A sheet that guides a torch cable has to be fixed along a robot's forearm, and this part is what joins the two. The forearm is an anodised tube, 84 mm in diameter with a 3 mm wall, free from 88 to 500 mm along its axis from the elbow's bend; it is sealed and may not be drilled. The sheet is 3 mm thick, lies parallel to the tube's axis close to the plane through it, starts 49 mm out from that axis and has 6.6 mm holes 65 mm out at 96, 196 and 296 mm. A snagged cable pulls the sheet sideways with 100 N, 262 mm out from the tube's axis and 358 mm along it from the elbow's bend. Yearly need: 4,000, for arms that get rough handling.

Since the tube may not be drilled, I strap the part on with two 12 mm worm-drive bands. That asks for a foot that sits firmly on a round and a web that takes the bolts: a tee.

The foot is 26 mm wide and hollowed to a shallow V of 12° a side. It touches the tube along two lines 17 mm apart and can't rock, whatever the tube's tolerance. The web is 5 mm thick and reaches 74 mm from the tube's axis, past the bolt line.

The bands pass through slots in the web, right on the foot, 194 mm apart. The snag bends the web there with 100 × 214 N mm. It pulls 54 mm beyond the rail's end, so of the 186 mm of remaining length I count only the nearer half: over 93 mm that is 55 MPa, against a yield point of 240 MPa. It also twists the rail on the tube with 26 N m, which friction under the bands must hold, and slews it with 16 N m, as it pulls 162 mm from the rail's middle. The nearer band takes most of both, and that needs a test with the pull at its true place.

The tee is extruded in 6061-T6, sawn to 216 mm, drilled and slotted.

The part in FreeCAD (millimetres):

```python
"""Fin rail."""

import math

import FreeCAD as App
import Part
from FreeCAD import Vector

CLEAR = {3: 3.4, 4: 4.5, 5: 5.5, 6: 6.6, 8: 8.5, 10: 11}


def tan(degrees):
    return math.tan(math.radians(degrees))


UPPER_D, FOREARM_D = 108, 84
FIN_BOLTS = (96, 196, 296)
BRACKET_BOLTS = 24
RAIL_FOOT, RAIL_FOOT_THICK, RAIL_WEB, RAIL_HIGH, RAIL_BOLT, RAIL_VEE, RAIL_END = 26, 4, 5, 32, 23, 12, {FOREARM_D: 8, UPPER_D: 16}
STRAP_WIDE = 12


def rail_section(tube):
    """A tee whose V foot sits on the tube; (y, z) about the tube's axis."""
    r, half = tube / 2, RAIL_FOOT / 2
    apex = r / math.cos(math.radians(RAIL_VEE))
    side = [(-apex + half * tan(RAIL_VEE), half), (-r - RAIL_FOOT_THICK, half), (-r - RAIL_FOOT_THICK, RAIL_WEB / 2), (-r - RAIL_HIGH, RAIL_WEB / 2)]
    return [(-apex, 0), *side, *[(y, -z) for y, z in side[::-1]]]


RAILS = {"fin": (FOREARM_D, FIN_BOLTS, FIN_BOLTS[::2]), "bracket": (UPPER_D, (-BRACKET_BOLTS / 2, BRACKET_BOLTS / 2), (0,))}
STRAP_SLOT, STRAP_SHIFT = 3, 3


def rail_slots(bolts, straps):
    """Straps at a rail's ends lie a little inside its outer bolts."""
    middle = sum(bolts) / len(bolts)
    return [x + STRAP_SHIFT * ((x < middle) - (x > middle)) for x in straps]


def strap_slot(x, y):
    """A round-ended slot along x, centred on (x, y), to cut through the web."""
    half, r, z = STRAP_WIDE / 2, STRAP_SLOT / 2, -RAIL_WEB
    a, b = Vector(x - half, y - r, z), Vector(x + half, y - r, z)
    c, d = Vector(x + half, y + r, z), Vector(x - half, y + r, z)
    wire = Part.Wire([
        Part.LineSegment(a, b).toShape(),
        Part.Arc(b, Vector(x + half + r, y, z), c).toShape(),
        Part.LineSegment(c, d).toShape(),
        Part.Arc(d, Vector(x - half - r, y, z), a).toShape(),
    ])
    return Part.Face(wire).extrude(Vector(0, 0, 2 * RAIL_WEB))


def rail(tube, bolts, straps):
    start = bolts[0] - RAIL_END[tube]
    length = bolts[-1] - bolts[0] + 2 * RAIL_END[tube]
    points = [Vector(start, y, z) for y, z in rail_section(tube)]
    body = Part.Face(Part.makePolygon(points + points[:1])).extrude(Vector(length, 0, 0))

    cuts = [Part.makeCylinder(CLEAR[6] / 2, 2 * RAIL_WEB, Vector(x, -tube / 2 - RAIL_BOLT, -RAIL_WEB)) for x in bolts]
    cuts += [strap_slot(x, -tube / 2 - RAIL_FOOT_THICK - STRAP_SLOT / 2) for x in rail_slots(bolts, straps)]
    return body.cut(cuts).removeSplitter()


result = rail(*RAILS["fin"])
Part.show(result)
```
